Yearly need 20,000: the wheel of a servo's third gear stage. It passes 0.27 N m at stall, with about 54 N on one tooth, in grease.

The driver is a case-hardened pinion of 11 teeth, module 0.3, 20°, shifted outward by 0.4 module, on 7.2 mm centres; the ratio is 37:11. The wheel is fixed on a hardened pinion of 12 teeth, module 0.4, 20°, shifted outward by 0.35 module, whose teeth are turned down to 4.8 mm where the wheel sits. That pinion runs on a pin, so its bore must not shrink.

Calling the top of the gear below z = 0, the room's ceiling is at 2.15 mm, with a thrust flange 3.6 mm across hanging to 2.0 mm. An output shaft passes 5.9 mm from the wheel's axis.

54 N on teeth this small is a matter of surface pressure, so the wheel is 42CrMo4, hobbed and then hardened to 52 HRC. It stays a plain disc 1.7 mm thick, which leaves 0.25 mm to the gear below.

Its 37 teeth are shifted inward by 0.4 to suit the driver. That also brings the tips in to 5.73 mm, 0.17 mm clear of the output shaft.

A round press fit would squeeze the pinion's bore. Instead a broached star grips the flanks of the pinion's teeth by 0.015 mm and leaves tips and roots free. The hole stays 0.2 mm outside the pinion's root circle, because a hardened wheel would not yield to the fillets there. Both mouths are chamfered out to 4.8 mm for pressing.

The part in FreeCAD (millimetres):

```python
"""Third wheel. Its underside lies on z = 0, which is 0.25 above the brief's z = 0."""

import math
import FreeCAD as App
import Part
from FreeCAD import Vector


class Gear:
    def __init__(self, module, teeth, shift, angle=20):
        self.module = module
        self.teeth = teeth
        self.shift = shift
        self.angle = angle


THIRD_WHEEL = Gear(0.3, 37, -0.4)
THIRD_PINION = Gear(0.4, 12, 0.35)
BACKLASH = 0.015
STUB_GRIP = 0.015
STUB_CLEAR = 0.1
STUB_CORNER_R = 0.1
STUB_ROOT_CLEAR = 0.2  # this hardened wheel stays outside its pinion's root fillets


def pitch_r(gear):
    return gear.module * gear.teeth / 2


def tip_r(gear):
    return pitch_r(gear) + gear.module * (1 + gear.shift)


def root_r(gear):
    return pitch_r(gear) - gear.module * (1.25 - gear.shift)


THIRD_FACE = 1.7


def polar(r, degrees):
    return Vector(r * math.cos(math.radians(degrees)), r * math.sin(math.radians(degrees)), 0)


def half_tooth(gear, r, thinner=BACKLASH):
    """Half of the angle that an involute tooth spans at radius r."""
    alpha = math.radians(gear.angle)
    there = math.acos(min(1, pitch_r(gear) * math.cos(alpha) / r))
    at_pitch = (math.pi / 2 + 2 * gear.shift * math.tan(alpha) - thinner / gear.module) / gear.teeth
    return math.degrees(at_pitch + math.tan(alpha) - alpha - math.tan(there) + there)


def land(r, start, end, flat):
    if flat:
        return Part.LineSegment(polar(r, start), polar(r, end)).toShape()
    return Part.Arc(polar(r, start), polar(r, (start + end) / 2), polar(r, end)).toShape()


def toothed(gear, tip=None, root=None, thinner=BACKLASH, flat_lands=False):
    """A gear's outline, with one tooth on +x. A broach has flat lands at its tips and roots."""
    tip, root, step = tip or tip_r(gear), root or root_r(gear), 360 / gear.teeth
    foot = max(root, pitch_r(gear) * math.cos(math.radians(gear.angle)))
    flank = [(r, half_tooth(gear, r, thinner)) for r in (foot, (2 * foot + tip) / 3, tip)]
    foot_a, tip_a = flank[0][1], flank[2][1]
    edges = []
    for k in range(gear.teeth):
        mid = k * step
        if foot > root:
            edges.append(Part.LineSegment(polar(root, mid - foot_a), polar(foot, mid - foot_a)).toShape())
        edges.append(Part.Arc(*[polar(r, mid - a) for r, a in flank]).toShape())
        edges.append(land(tip, mid - tip_a, mid + tip_a, flat_lands))
        edges.append(Part.Arc(*[polar(r, mid + a) for r, a in reversed(flank)]).toShape())
        if foot > root:
            edges.append(Part.LineSegment(polar(foot, mid + foot_a), polar(root, mid + foot_a)).toShape())
        edges.append(land(root, mid + foot_a, mid + step - foot_a, flat_lands))
    return Part.Face(Part.Wire(edges))


def corners_at(solid, r):
    """The upright edges at radius r."""
    return [e for e in solid.Edges
            if all(abs(math.hypot(v.X, v.Y) - r) < 1e-4 for v in e.Vertexes)
            and e.BoundBox.ZLength > THIRD_FACE / 2]


def stub_hole(pinion):
    """The star-shaped hole that grips the flanks of a pinion's turned-down teeth."""
    outer = pitch_r(pinion) + STUB_CLEAR
    outline = toothed(pinion, outer, root_r(pinion) + STUB_ROOT_CLEAR, BACKLASH + STUB_GRIP, flat_lands=True)
    star = outline.extrude(Vector(0, 0, THIRD_FACE))
    return star.makeFillet(STUB_CORNER_R, corners_at(star, outer))


def star_mouth(pinion):
    """Diameter at which the chamfer of that hole meets the wheel's face."""
    return 2 * pitch_r(pinion)


mouth = star_mouth(THIRD_PINION) / 2
wheel = toothed(THIRD_WHEEL).extrude(Vector(0, 0, THIRD_FACE))
wheel = wheel.cut(stub_hole(THIRD_PINION))
wheel = wheel.cut(Part.makeCone(mouth, mouth - 1, 1))
wheel = wheel.cut(Part.makeCone(mouth - 1, mouth, 1, Vector(0, 0, THIRD_FACE - 1)))

result = wheel
Part.show(result)
```
